- Holds the front roller bearing of a dividing head's spindle in the iron body, and keeps chips and coolant out of it.
- Datum: the body's front face, on the spindle axis; forward is positive, in mm.
- Body: bore 68, 13 deep, with three M4 threads, 8 deep, on a 76 circle.
- Bearing cup: 62 across, 14 long, its back face at −8. It pushes rearward.
- A spindle flange, 64 across, turns from 11.5 to 18.
- An index plate, 110 across, turns with its back face at 18.
- An 8 mm pin slides forward and back, 49 from the axis.
- Loads: 1,250 N across the axis, plus the bearing's preload along it.
- Hand speed. Coolant and chips strike it from the front.
- 1,500 a year.

The bearing pushes rearward, so its cup stands against a shoulder 4 mm thick, bored to 54 mm. The push then goes through the flange into the body's front face, and the three screws only keep the seat in place.

I turn it from C45. The cup's bore is 61.97 mm for a press fit, and the spigot is 67.98 mm. Cutting both in one chucking keeps them concentric.

For sealing, the front reaches over the spindle's flange with 0.15 mm of radial gap and stops 0.5 mm short of the index plate. Chips must turn a corner through narrow gaps to reach the rollers, and nothing rubs. Coolant is another matter: at hand speed nothing flings it off, and it can creep through an open 0.15 mm gap. So I have both gaps packed with water-resistant grease at assembly: it goes on the flange before the seat slides over it, and on the seat's front before the index plate is fitted. Coolant slowly washes grease out, so it must be renewed in service, with the chuck and the index plate off.

The outside is 86 mm. The sliding pin's inner edge is 45 mm from the axis, so that leaves 2 mm.

The screw heads lie in counterbores 11.9 mm deep, well clear of the turning plate. The 5.6 mm of steel under them lets an M4 × 12 screw reach 6.4 mm into the body.

CAD program (build123d, mm):

```python
"""Bearing seat. Z = 0 is its rear end, 12 mm behind the body's front face; +Z is forward."""

from collections import namedtuple
from math import cos, radians, sin
from build123d import *

Holes = namedtuple("Holes", "places along d depth kind head pitch", defaults=("drill", (), 0))
PITCH = {3: 0.5, 4: 0.7, 5: 0.8, 6: 1, 8: 1.25, 10: 1.5, 12: 1.75}
Z = Vector(0, 0, 1)
UP = (Align.CENTER, Align.CENTER, Align.MIN)


def polar(r, angle):
    return r * cos(radians(angle)), r * sin(radians(angle))


def circle_of(r, count, z, start=0):
    return [(*polar(r, start + 360 * k / count), z) for k in range(count)]


FRONT = 36  # the body's front face; this and the _Y values are stations along the spindle, forward positive
BEARING_Y = 28
BEARING_D = 62
CUP_FIT = BEARING_D - 0.03
SEAT_Y, SEAT_D, SEAT_FLANGE, SEAT_BOLTS = 24, 68, 86, 38
FLANGE_Y = 47.5
FLANGE_D = 64
DIRECT_Y = 54
FACE_GAP, RIM_GAP = 0.5, 0.15  # labyrinth: the seat reaches over the flange's rim, up to the index plate; grease fills the gaps against coolant
SEAT_L, SEAT_STEP = DIRECT_Y - FACE_GAP - SEAT_Y, FLANGE_Y - FACE_GAP - SEAT_Y
SEAT = [(54, 0, 0.5), (SEAT_D - 0.02, 0, 0.8), (SEAT_D - 0.02, FRONT - SEAT_Y), (SEAT_FLANGE, FRONT - SEAT_Y, 0.3), (SEAT_FLANGE, SEAT_L, 0.5),
        (FLANGE_D + 2 * RIM_GAP, SEAT_L, 0.3), (FLANGE_D + 2 * RIM_GAP, SEAT_STEP), (CUP_FIT, SEAT_STEP, 0.6), (CUP_FIT, BEARING_Y - SEAT_Y), (54, BEARING_Y - SEAT_Y)]
SEAT_HOLES = Holes(circle_of(SEAT_BOLTS, 3, SEAT_L), -Z, 4.5, SEAT_L - FRONT + SEAT_Y + 1, head=(7.5, SEAT_L - FRONT + SEAT_Y - 5.6))


def section(profile):
    face = Face(Wire.make_polygon([(p[0] / 2, 0, p[1]) for p in profile]))
    for d, z, size in (p for p in profile if len(p) > 2):
        corner = [face.vertices().sort_by_distance((d / 2, 0, z))[0]]
        face = face.chamfer_2d(size, size, corner) if size > 0 else face.fillet_2d(-size, corner)
    return face


def turned(profile, at=Plane.XY, mode=Mode.ADD):
    revolve(at * section(profile), Axis(at.origin, at.z_dir), mode=mode)


def drilled(*sets):
    for h in sets:
        pitch = h.pitch or PITCH.get(h.d)
        with Locations(*[Plane(p, z_dir=h.along) for p in h.places]):
            Cylinder(h.d / 2, h.depth, align=UP, mode=Mode.SUBTRACT)
            if h.kind == "tap":
                Cylinder((h.d - pitch) / 2, h.depth + 2 * pitch, align=UP, mode=Mode.SUBTRACT)
            if len(h.head) == 2:
                Cylinder(h.head[0] / 2, h.head[1], align=UP, mode=Mode.SUBTRACT)
            elif h.head:
                Cone(h.head[0] / 2, 0, h.head[0] / 2, align=UP, mode=Mode.SUBTRACT)


def plain(profile, *holes):
    with BuildPart() as piece:
        turned(profile)
        drilled(*holes)
    return piece.part


result = plain(SEAT, SEAT_HOLES)
```
